This plate closes the back of a tilting housing and carries the cooking drum's bearing and drive. Datum: spin axis; x right, y up, seen from the drum's mouth, in mm.

- Fits a stainless skin of 308.5 inside radius, and below it a box 407 wide inside, down to y −342.
- Bearing housing 88 across, six M8 on 106.
- Drive bracket: four M6 at 236 × 70.
- Six M10 drum screws, heads 16, on 160 from 30°; they leave rearward.
- Liner: four M4 on 220 from 45°; drain pipe 12 at y −262.
- Hood: M4 at x ±188, four a side, y −320 to 65.
- M12 × 1 sensor at 40/−69; 30 mm grommets at 123/−264 and 90/−312; M6 earth at 150/−310; junction box, two M4 76 apart at 108/−170.
- Loads: 600 N any way at the bearing, 150 N m at the bracket, a 14 kg gearmotor 164 behind.
- Damp, up to about 100 °C. 200 a year.

Nearly everything here is a hole in one plane, so I take a flat plate of 4 mm 304 stainless. It is laser-cut, then drilled and tapped. It welds to the stainless skin and stands the damp.

The disc has a radius of 308.4 mm, 0.1 mm under the skin, which suits a weld without filling. A lower part 407 mm wide closes the box. It keeps its full width up to y −237, 1 mm below the skin's cut edges, which reach down to y −236. Were it 6 mm narrower on each side above y −245, it would leave two gaps of about 6 × 10 mm beside those edges, and water could run through them into the box. What remains on each side is a notch 6 mm wide and at most 3.2 mm high; weld with filler closes it.

Four millimetres give an M4 screw 4/0.7 = 5.7 threads, enough for hood, liner and junction box. An M6 would have only four. The bracket therefore gets 8.7 mm holes for pressed-in nuts. The torque puts 150/(4 × 0.123) = 305 N across each of its screws. The gearmotor weighs 14 × 9.81 = 137 N, which adds 34 N across each and pulls each upper one with 137 × 0.164/(2 × 0.07) = 161 N. That is little for an M6.

The drum screws get 20 mm holes, so a 16 mm head and its key pass through and the bearing housing can stay in place. That housing is centred by an 88.2 mm bore and held through six 9 mm holes.

The model, in CadQuery:

```python
"""Rear plate."""

import math

import cadquery as cq

SHEET = 1.5
CLEAR = {3: 3.4, 4: 4.5, 5: 5.5, 6: 6.6, 8: 9, 10: 11, 12: 13.5}  # clearance holes


def spread(first, last, count):
    return [first + (last - first) * k / (count - 1) for k in range(count)]


def polar(radius, angle):
    return radius * math.cos(math.radians(angle)), radius * math.sin(math.radians(angle))


PORT_D = 30  # holes for grommets
SKIN_R = 310
SKIN_IN = SKIN_R - SHEET
BOX_HALF = 205
BOX_IN = BOX_HALF - SHEET
HOOD_HALF = 175
HOOD_BOTTOM = -342
HOOD_SCREWS = [(side * (HOOD_HALF + 13), y) for side in (-1, 1) for y in spread(HOOD_BOTTOM + 22, 65, 4)]
CRADLE_T = 4
CRADLE_R = SKIN_IN - 0.1
CARRIER_D, CARRIER_PCD, CARRIER_SCREW = 88, 106, 8
BRACKET_SCREWS, CLINCH_D = (236, 70), 8.7
DRUM_PCD, DRUM_SCREW_ANGLE, ACCESS_D = 160, 30, 20
SPIN_SENSOR_AT = polar(DRUM_PCD / 2, -60)
LINER_PCD, LINER_DRAIN_Y, LINER_DRAIN_D = 220, -262, 12
CABLE_R, MOTOR_PORT_ANGLE = 291, -65  # the cables run in the cooling air between lagging and skin
MOTOR_PORT, LEAD_PORT, HOUSING_EARTH, JUNCTION_AT, JUNCTION_SCREWS = polar(CABLE_R, MOTOR_PORT_ANGLE), (90, -312), (150, -310), (108, -170), 76
JUNCTION_HOLES = [(JUNCTION_AT[0] + side * JUNCTION_SCREWS / 2, JUNCTION_AT[1]) for side in (-1, 1)]

box_end = (
    cq.Workplane("XY", origin=(0, HOOD_BOTTOM, 0))
    .box(2 * BOX_IN, -HOOD_BOTTOM - 237, CRADLE_T, centered=(True, False, False))  # ends 1 below the skin's cut edges
)

plate = (
    cq.Workplane("XY")
    .circle(CRADLE_R)
    .extrude(CRADLE_T)
    .union(box_end)
    .faces(">Z")
    .workplane(origin=(0, 0, 0))
    .pushPoints([(0, 0)])
    .hole(CARRIER_D + 0.2)
    .polarArray(CARRIER_PCD / 2, 0, 360, 6)
    .hole(CLEAR[CARRIER_SCREW])
    .rarray(*BRACKET_SCREWS, 2, 2)
    .hole(CLINCH_D)
    .pushPoints(HOOD_SCREWS + JUNCTION_HOLES)
    .hole(4)  # M4
    .polarArray(LINER_PCD / 2, 45, 360, 4)
    .hole(4)  # M4
    .polarArray(DRUM_PCD / 2, DRUM_SCREW_ANGLE, 360, 6)
    .hole(ACCESS_D)
    .pushPoints([SPIN_SENSOR_AT])
    .hole(12)  # M12 x 1
    .pushPoints([MOTOR_PORT, LEAD_PORT])
    .hole(PORT_D)
    .pushPoints([HOUSING_EARTH])
    .hole(CLEAR[6])
    .pushPoints([(0, LINER_DRAIN_Y)])
    .hole(LINER_DRAIN_D + 0.5)
)

result = plate
```
